Under the rear of a 14 kg drone's wing, a cross frame ties the hull's skins to the plates that carry the wing. Please design it; 150 a year.

Datum: hull axis at station 601.5, the frame's middle; x sideways, z up, in mm. The hull there is 95 half wide, 95 high and 84 deep outside, a little squarer than an ellipse and tapering aft. The frame's rim must stay 1.7 inside that surface.

- Longerons, 9.5 wide and 6 thick, run along both sides at z 0, against the skins.
- Wing plates enter with tabs 3 thick and 20 high at x ±66, centred at z −15 and 40.
- An equipment tray enters with tabs 20 wide and 3 thick at x ±18, z −26.5.
- Leads pass within x ±50 at z 38, and within x ±26 from z −15 to 60; one 3 mm lead passes at x 76, z −14.

Each wing plate brings up to 70 N, up or down. Everything is glued. Expect damp.

The frame is flat, with slots and windows only, so it is laser-cut from 3 mm birch plywood. Plywood is light, glues well to everything that meets it, and can be varnished against damp.

The outline takes the smaller hull section of the two faces, so the taper does not hold the rim off. Notches 10.15 mm deep and 6.15 mm high take the longerons. All slots have 0.15 mm of play for glue.

The upper window, 112 × 90 mm, passes the leads. It stops 8 mm short of the wing plates' slots and 7 mm above the tray's, and its corners are rounded to 30 mm. A lower window of 76 × 32 mm saves weight. An 8 mm hole passes the single lead with its plug off.

Shared by two tabs, 70 N bears on 3 × 3 mm each: 35 / 9 = 3.9 MPa, even before the glue helps.

The model, in build123d:

```python
"""Rear bulkhead, drawn flat on the hull axis: x sideways, y up (the brief's z), and its thickness along z."""

import math
from build123d import *

LIP_GLUE = 0.2
PLY = 3
HULL = [  # station, half width, height over the axis, depth under it
    (0, 0, 0, 0), (25, 46, 44, 31), (75, 73, 72, 45), (150, 92, 95, 57), (260, 105, 110, 68), (400, 108, 113, 78),
    (550, 100, 101, 84), (700, 84, 83, 80), (850, 64, 65, 63), (1000, 47, 48, 42), (1150, 35, 35, 31), (1300, 29, 29, 29)]
FULL = 0.625
HULL_WALL = 1.5
LIP_IN = HULL_WALL + LIP_GLUE
REAR_FRAME = 601.5
LONGERON_W, LONGERON_T, FRAME_RIM = 10, 6, 14
TAB, TAB_PLAY = 20, 0.15
ROOT_PLATE_X = 66
ROOT_TABS = (-15, 40)
AVIONICS_TRAY_Z = -26.5
CUT = Mode.SUBTRACT


def blend(rows, at):
    """The row at `at`, on a smooth curve through rows that begin with their place."""
    k = max(i for i in range(len(rows) - 1) if i == 0 or rows[i][0] <= at)

    def slope(i):
        sides = [(a, b) for a, b in zip(rows, rows[1:]) if rows[i] in (a, b)]
        weights = [1 / (b[0] - a[0]) for a, b in sides]
        return [sum(w * w * (b[j] - a[j]) for w, (a, b) in zip(weights, sides)) / sum(weights) for j in range(len(rows[0]))]

    h = rows[k + 1][0] - rows[k][0]
    t = (at - rows[k][0]) / h
    return [(1 + 2 * t) * (1 - t) ** 2 * a + t * (1 - t) ** 2 * h * p + t * t * (3 - 2 * t) * b + t * t * (t - 1) * h * q
            for a, b, p, q in zip(rows[k], rows[k + 1], slope(k), slope(k + 1))]


def hull_row(station, inset=0.0):
    """Half width, height and depth of the hull, inset under its outside."""
    rows = [(math.sqrt(s), *sizes) for s, *sizes in HULL]
    here, next_ = (blend(rows, math.sqrt(station + step))[1:] for step in (0, 0.01))
    return [a - inset * math.hypot(1, (b - a) / 0.01) for a, b in zip(here, next_)]


def arch(y, w, h, full=FULL):
    """Half a section, from +w over h to -w."""
    return [Edge.make_bezier((w, y, 0), (w, y, h * full), (w * full, y, h), (0, y, h)),
            Edge.make_bezier((0, y, h), (-w * full, y, h), (-w, y, h * full), (-w, y, 0))]


def oval(y, w, top, depth, full=FULL):
    return Wire(arch(y, w, top, full) + arch(y, -w, -depth, full))


def about(middle, size):
    return middle - size / 2, middle + size / 2


SIDE_WAY, WAY_D = (76, -14), 8  # the single lead's hole: its place (x, z) and diameter


def bulkhead(station, slots=(), windows=(), holes=(), rim=None):
    """Fits the hull at both of its faces, and is notched for the longerons. Slots and windows: x, z, width, height; holes: x, z, diameter."""
    sizes = [min(both) for both in zip(*(hull_row(s, LIP_IN) for s in about(station, PLY)))]
    outline = lambda less: Face(oval(0, *(size - less for size in sizes)).rotate(Axis.X, -90))
    with BuildSketch() as sketch:
        add(outline(0))
        if rim:
            add(outline(FRAME_RIM) & Face.make_rect(300, 200, Plane((0, rim + 100, 0))), mode=CUT)
        with Locations(*[(x * sizes[0], 0) for x in (1, -1)]):
            Rectangle(2 * (LONGERON_W + TAB_PLAY), LONGERON_T + TAB_PLAY, mode=CUT)
        for x, z, w, h in slots:
            with Locations((x, z)):
                Rectangle(w + TAB_PLAY, h + TAB_PLAY, mode=CUT)
        for x, z, w, h in windows:
            with Locations((x, z)):
                RectangleRounded(w, h, min(w, h) / 3, mode=CUT)
        for x, z, d in holes:
            with Locations((x, z)):
                Circle(d / 2, mode=CUT)
    return sketch.sketch


ROOT_SLOTS = [(x, z, PLY, TAB) for x in (ROOT_PLATE_X, -ROOT_PLATE_X) for z in ROOT_TABS]
AVIONICS_SLOTS = [(x, AVIONICS_TRAY_Z, TAB, PLY) for x in (-18, 18)]
sketch = bulkhead(REAR_FRAME, ROOT_SLOTS + AVIONICS_SLOTS, [(0, 27, 112, 90), (0, -53, 76, 32)], [(*SIDE_WAY, WAY_D)])
t = PLY

with BuildPart() as flat:
    extrude(sketch, t / 2, both=True)

result = flat.part
```
